On each slider of a sensor glove, a 0.8 mm braided cord arrives from the finger, makes half a turn and runs back the way it came, while a spring with 0.38 mm wire hooks pulls the opposite way. This part joins the two to the slider. It stands on a plastic lever 2 mm thick with an M1.6 thread through it. Heights count from the lever's top: the cord runs at 1 mm, and the spring may pull at up to 3 mm. The slider's wall is 2.7 mm from the thread's axis, and the cord must not rub on it. About 20 mm of cord slides round the part at every closing. The spring pulls with up to 3.5 N, and a snag puts 40 N on the part. Five a year.

The cord slides under load over the same half turn thousands of times, so the surface matters most. The part is turned from 304 stainless and its grooves are polished. It is screwed fast: the spring can afford the friction, and a slack cord could jam beside a wheel.

The lower groove, centred 1 mm up, takes the cord; the upper, at 2.5 mm, takes the spring's hook. Keeping them 1.5 mm apart puts the two pulls nearly in line, so the lever is hardly twisted. The hook just above also keeps a slack cord in place.

Both grooves are 1 mm wide with round bottoms and a 2.8 mm neck. The cord's outside then lies 2.2 mm from the axis, 0.5 mm clear of the slider's wall. The body is 4.2 mm across with a 1.7 mm bore. At 6.1 mm high, it lets an M1.6×8 screw engage 1.9 mm of the 2 mm lever.

Both rims of the cord groove are rounded to 0.2 mm and polished with it. The cord has only 0.1 mm of room at each side and stands 0.1 mm out past the rims, so a strand that leaves a little askew would chafe on a sharp edge. The 0.5 mm land between the grooves keeps 0.3 mm of its full diameter.

CAD program (FreeCAD, mm):

```python
"""Cord bobbin. Screwed fast on the slider's lever. The cord slides round its lower groove, and the spring, hooked just above, keeps a slack cord from coming off."""

import math

import FreeCAD as App
import Part
from FreeCAD import Vector

BOBBIN_D, BOBBIN_NECK, BOBBIN_BORE, BOBBIN_H = 4.2, 2.8, 1.7, 6.1  # outside, bottom of the grooves, bore, and height
ROUND_GROOVE, CORD_Z, HOOK_Z = 1, 1, 2.5  # the cord and the spring's hook each lie in a polished groove, so far over the bobbin's foot
RIM_R = 0.199  # of the cord groove's rims, polished: 0.2, less a hair, as the groove's straight wall is only 0.2 deep


def line(a, b):
    """A straight edge in the XZ plane, between two (x, z) points."""
    return Part.LineSegment(Vector(a[0], 0, a[1]), Vector(b[0], 0, b[1])).toShape()


def arc(a, b, c):
    """An arc in the XZ plane, through three (x, z) points."""
    return Part.Arc(*[Vector(x, 0, z) for x, z in (a, b, c)]).toShape()


def grooved_sleeve(height, *grooves):
    """A sleeve on a screw, with a round groove at each of those heights; the lowest has rounded rims."""
    inner, outer = BOBBIN_BORE / 2, BOBBIN_D / 2
    r = ROUND_GROOVE / 2
    neck = BOBBIN_NECK / 2
    end = (outer, 0)
    profile = [line((inner, 0), end)]
    for z in sorted(grooves):
        low, high = z - r, z + r
        rim = RIM_R if z == min(grooves) else 0  # the lowest groove's rims, over which the cord slides
        mid = rim * (1 - math.sqrt(0.5))  # from the sharp corner to the middle of the rim's arc, along x and z
        profile.append(line(end, (outer, low - rim)))
        if rim:
            profile.append(arc((outer, low - rim), (outer - mid, low - mid), (outer - rim, low)))
        profile.append(line((outer - rim, low), (neck + r, low)))
        profile.append(arc((neck + r, low), (neck, z), (neck + r, high)))
        profile.append(line((neck + r, high), (outer - rim, high)))
        if rim:
            profile.append(arc((outer - rim, high), (outer - mid, high + mid), (outer, high + rim)))
        end = (outer, high + rim)
    profile.append(line(end, (outer, height)))
    profile.append(line((outer, height), (inner, height)))
    profile.append(line((inner, height), (inner, 0)))
    return Part.Face(Part.Wire(profile)).revolve(Vector(0, 0, 0), Vector(0, 0, 1), 360)


result = grooved_sleeve(BOBBIN_H, CORD_Z, HOOK_Z)
Part.show(result)
```
